The control cabinet of a welding positioner is 350 mm square with 18 mm lips round its opening, and needs a door that keeps out grinding dust; 200 a year. A hollow seal on the door presses on the lips, which lie 21.5 mm behind the door's outer face, with 65 N in all. From the door's centre, seen from outside, five 22 mm panel devices sit at (-39, 110), (41, 110), (121, 110), (41, 30) and (121, 30), a potentiometer with a 10 mm thread at (-39, 30) and a 22 mm latch at (-135, 0). Two hinges hold the right-hand edge with M4 screws, at 73 and 97 mm above and below centre, 10 mm behind the outer face. The door needs its own earth connection.

A flat sheet would bow under the seal between latch and hinges, so I fold the door as a pan with 20 mm walls on all four sides. That leaves 1.5 mm to the lips, and the walls shield the seal from spatter. The material is 1.52 mm DC01, laser-cut, folded and powder-coated.

The walls run into the corners above their bends and end about 0.3 mm from each other. The corners then look closed and need no welding or grinding. A 1.5 mm relief above each bend lets the neighbouring walls fold freely.

The devices and latch get 22.5 mm holes and the potentiometer 10.5 mm. Sheet this thin holds only two turns of an M4 thread, so the hinge wall has four 5.4 mm holes for press-in nuts. A 5 mm hole in the face takes a pressed earth stud.

CAD program (build123d, mm):

```python
"""Door. A pan whose walls reach into the corners above their bends.

The origin is the middle of the outer face; z points into the cabinet and y up, so x runs to the left as seen from outside."""

from build123d import *

SHEET = 1.52
CABINET = 350
DOOR_DEPTH = 20
SEAL_GAP = 1.5
BEND_R, BEND, CORNER_GAP, RELIEF = SHEET, 2 * SHEET, 0.2, 1.5
DOOR_STUD = (85, -20)
HINGES_Z = (-85, 85)
HINGE_PITCH = 24
HINGE_SPAN = 10.75
DEVICE_D, COLUMNS, ROWS = 22.5, (-39, 41, 121), (110, 30)
BUTTONS, LAMP = [(COLUMNS[0], ROWS[0]), (COLUMNS[1], ROWS[0])], (COLUMNS[2], ROWS[0])
SELECTORS, POT = [(COLUMNS[1], ROWS[1]), (COLUMNS[2], ROWS[1])], (COLUMNS[0], ROWS[1])
DEVICES = [*BUTTONS, LAMP, *SELECTORS]
POT_D = 10.5
LATCH, LATCH_D = (-135, 0), 22.5
CLINCH = {4: (5.4, 7.9, 2), 6: (8.7, 11, 4)}  # hole, body, height
CLINCH_D = CLINCH[4][0]
LOW = (Align.CENTER, Align.CENTER, Align.MIN)


def at(point, way=(0, 0, 1), x_dir=None):
    """A place whose z points along way."""
    return Plane(point, x_dir=x_dir, z_dir=way).location


def block(x0, x1, y0, y1, z0, z1, mode=Mode.ADD):
    with Locations(((x0 + x1) / 2, (y0 + y1) / 2, (z0 + z1) / 2)):
        Box(abs(x1 - x0), abs(y1 - y0), abs(z1 - z0), mode=mode)


def boss(d, z0, z1, mode=Mode.ADD):
    with Locations((0, 0, min(z0, z1))):
        Cylinder(d / 2, abs(z1 - z0), align=LOW, mode=mode)


def bore(d, z0, z1):
    boss(d, z0, z1, Mode.SUBTRACT)


HINGE_HOLES = [z + k * HINGE_PITCH / 2 for z in HINGES_Z for k in (-1, 1)]
DOOR_HINGE = DOOR_DEPTH + SEAL_GAP / 2 - HINGE_SPAN
DOOR_HOLES = [((-y, z), d) for (y, z), d in [*[(p, DEVICE_D) for p in DEVICES], (POT, POT_D), (LATCH, LATCH_D), (DOOR_STUD, 5)]]


def channel(depth, opening):
    """The section of a channel on z = 0, as wide as the cabinet, with its lips an opening apart."""
    with BuildSketch(Plane.XZ) as sketch:
        with Locations((0, depth / 2)):
            RectangleRounded(CABINET, depth, BEND)
            RectangleRounded(CABINET - 2 * SHEET, depth - 2 * SHEET, BEND_R, mode=Mode.SUBTRACT)
        with Locations((0, depth)):
            Rectangle(opening, 2 * BEND, mode=Mode.SUBTRACT)
    return sketch.sketch


DOOR_EAR = CABINET / 2 - SHEET - CORNER_GAP

half = CABINET / 2
with BuildPart() as part:
    extrude(channel(DOOR_DEPTH + BEND, 2 * CABINET), half - BEND, both=True)
    for x in (-1, 1):
        block(x * half, x * (half - SHEET), -DOOR_EAR, DOOR_EAR, BEND + RELIEF, DOOR_DEPTH)
    add(part.part.rotate(Axis.Z, 90))
    for place, d in DOOR_HOLES:
        with Locations(place):
            bore(d, 0, SHEET)
    with Locations(*[at((-half, z, DOOR_HINGE), (-1, 0, 0)) for z in HINGE_HOLES]):
        bore(CLINCH_D, 0, -SHEET)

result = part.part
```
